Pressed by a thumb with less than 15 N, this part releases the sprung cover of a drinking bottle, and it catches the cover again when it is pushed shut. It rocks on a 2.5 mm cross pin, the datum, in a pocket 14 mm wide whose floor lies 3.15 mm behind the pin and whose lower end is 10.8 mm below it; the cover's hood closes the room 11.15 mm above. The cover's catch bar has its top 7.2 mm above the pin and its front face 0.75 mm in front of it, and pulls upward with about 6 N. A coil spring, 4.5 mm across, stands on the floor 5.5 mm below the pin and pushes with 4 N at a length of 6.25 mm. It is used wet; 200,000 a year.

The part slides on a pin and a catch thousands of times, wet, so it is acetal, injection moulded.

The hook is 10 mm wide and reaches 1.4 mm over the bar, with 0.25 mm of play. Its flat underside lies straight above the pin, so the 6 N pull has almost no lever to open it. Rocking by 16° moves the hook out until it clears the bar by 0.7 mm. A ramp above the hook lets the closing bar push it aside.

The thumb pip sits 5.5 mm below the pin, directly in front of the spring's seat, so the thumb works against the spring at equal leverage. The pip moves about 1.7 mm.

A 3 mm face plate carries two ribs, 1.8 mm thick, with 2.7 mm pin holes; a solid block would sink. The ribs' toes meet the pocket's floor when pressed, and a web above the pin meets it at rest, so both ends of the travel have a stop.

The part in FreeCAD (millimetres):

```python
"""Button."""

from math import atan2, cos, degrees, radians, sin, sqrt, tan
import FreeCAD as App
import Part
from FreeCAD import Vector

DRAFT = 1
PLAY = 0.2
PIVOT_Y, PIVOT_Z, PIVOT_D = -32.75, 17.2, 2.5
FLOOR_Y = -29.6
CATCH_Y, CATCH_Z = -33.5, 24.4
BUTTON_W, BUTTON_FOOT, BUTTON_TOP, BUTTON_FACE, BUTTON_T = 12.7, -9.6, 10.3, -4.5, 3
PIP_D, PIP_H, PIP_Z = 5.2, 0.7, -5.5
PRESS, HOOK_BITE, HOOK_PLAY, HOOK_W, RIB_T, EAR_R, WEB_Z = 16, 1.4, 0.25, 10, 1.8, 2.7, 3.3
COIL_D = 4.5
COIL_SEAT = 1.6

back, floor = BUTTON_FACE + BUTTON_T, FLOOR_Y - PIVOT_Y
hook_y, hook_z = CATCH_Y + HOOK_BITE - PIVOT_Y, CATCH_Z + HOOK_PLAY - PIVOT_Z
toe_z = BUTTON_FOOT + 2.2
toe = lambda z: ((floor + z * sin(radians(PRESS))) / cos(radians(PRESS)), z)  # lies on the housing's floor when pressed


def outline(y, inset):
    """The plate's outline at y, drawn in by inset."""
    x, foot, top = BUTTON_W / 2 - inset, BUTTON_FOOT + inset, BUTTON_TOP - inset
    r, s = 2.2 - inset, 1.5 - inset
    k = 1 - sqrt(0.5)
    p = lambda px, pz: Vector(px, y, pz)
    curves = [
        Part.LineSegment(p(r - x, foot), p(x - r, foot)),
        Part.Arc(p(x - r, foot), p(x - k * r, foot + k * r), p(x, foot + r)),
        Part.LineSegment(p(x, foot + r), p(x, top - s)),
        Part.Arc(p(x, top - s), p(x - k * s, top - k * s), p(x - s, top)),
        Part.LineSegment(p(x - s, top), p(s - x, top)),
        Part.Arc(p(s - x, top), p(k * s - x, top - k * s), p(-x, top - s)),
        Part.LineSegment(p(-x, top - s), p(-x, foot + r)),
        Part.Arc(p(-x, foot + r), p(k * r - x, foot + k * r), p(r - x, foot)),
    ]
    return Part.Wire([c.toShape() for c in curves])


def block(x, z, width, height, depth):
    """A drafted block that stands on the plate's back, centred on x and z."""
    d = depth * tan(radians(DRAFT))
    x1, x2, z1, z2 = x - width / 2, x + width / 2, z - height / 2, z + height / 2
    return Part.makeWedge(x1, back, z1, z1 + d, x1 + d, x2, back + depth, z2, z2 - d, x2 - d)


def profile(points, width):
    """A side profile of (y, z) points, extruded to width about the middle."""
    wire = Part.makePolygon([Vector(-width / 2, y, z) for y, z in points + points[:1]])
    return Part.Face(wire).extrude(Vector(width, 0, 0))


button = Part.makeLoft([outline(back, 0), outline(BUTTON_FACE, BUTTON_T * tan(radians(DRAFT)))], True, True)
button = button.makeFillet(0.6, [e for e in button.Edges if e.BoundBox.YMax < BUTTON_FACE + 0.1])

# Thumb pip
pip_r = ((PIP_D / 2) ** 2 + PIP_H**2) / (2 * PIP_H)
pip_a = atan2(PIP_H, PIP_D / 2)  # half the arc's angle
pip = Part.makeSphere(
    pip_r,
    Vector(0, BUTTON_FACE - PIP_H + pip_r, PIP_Z),
    Vector(0, -1, 0),
    90 - degrees(2 * pip_a),
    90,
    360,
)
button = button.fuse(pip)

# Two ribs carry the pin; their toes and the web across their tops are the stops
rib_profile = profile(
    [(back, toe_z - 0.1), toe(toe_z), toe(toe_z + 2.4), (EAR_R, -1), (EAR_R, WEB_Z), (back, WEB_Z)],
    2 * BUTTON_W,
)
pin_hole = Part.makeCylinder((PIVOT_D + PLAY) / 2, 2 * BUTTON_W, Vector(-BUTTON_W, 0, 0), Vector(1, 0, 0))
rib_profile = rib_profile.cut(pin_hole)
rib_x = (BUTTON_W - RIB_T) / 2
for x in (-rib_x, rib_x):
    button = button.fuse(block(x, 0, RIB_T, 30, 8).common(rib_profile))
web = block(0, WEB_Z, BUTTON_W, RIB_T, floor - back)
button = button.fuse(web)

# Hook, with its closing ramp
hook = profile(
    [(back, hook_z), (hook_y, hook_z), (hook_y, hook_z + 0.5), (back, BUTTON_TOP - 0.2)],
    HOOK_W,
)
button = button.fuse(hook)

# Spring seat behind the pip
seat_r = COIL_D / 2 + 0.3
seat = Part.makeCone(
    seat_r,
    seat_r - COIL_SEAT * tan(radians(5)),
    COIL_SEAT,
    Vector(0, back, PIP_Z),
    Vector(0, -1, 0),
)
button = button.cut(seat)

result = button.removeSplitter()
Part.show(result)
```
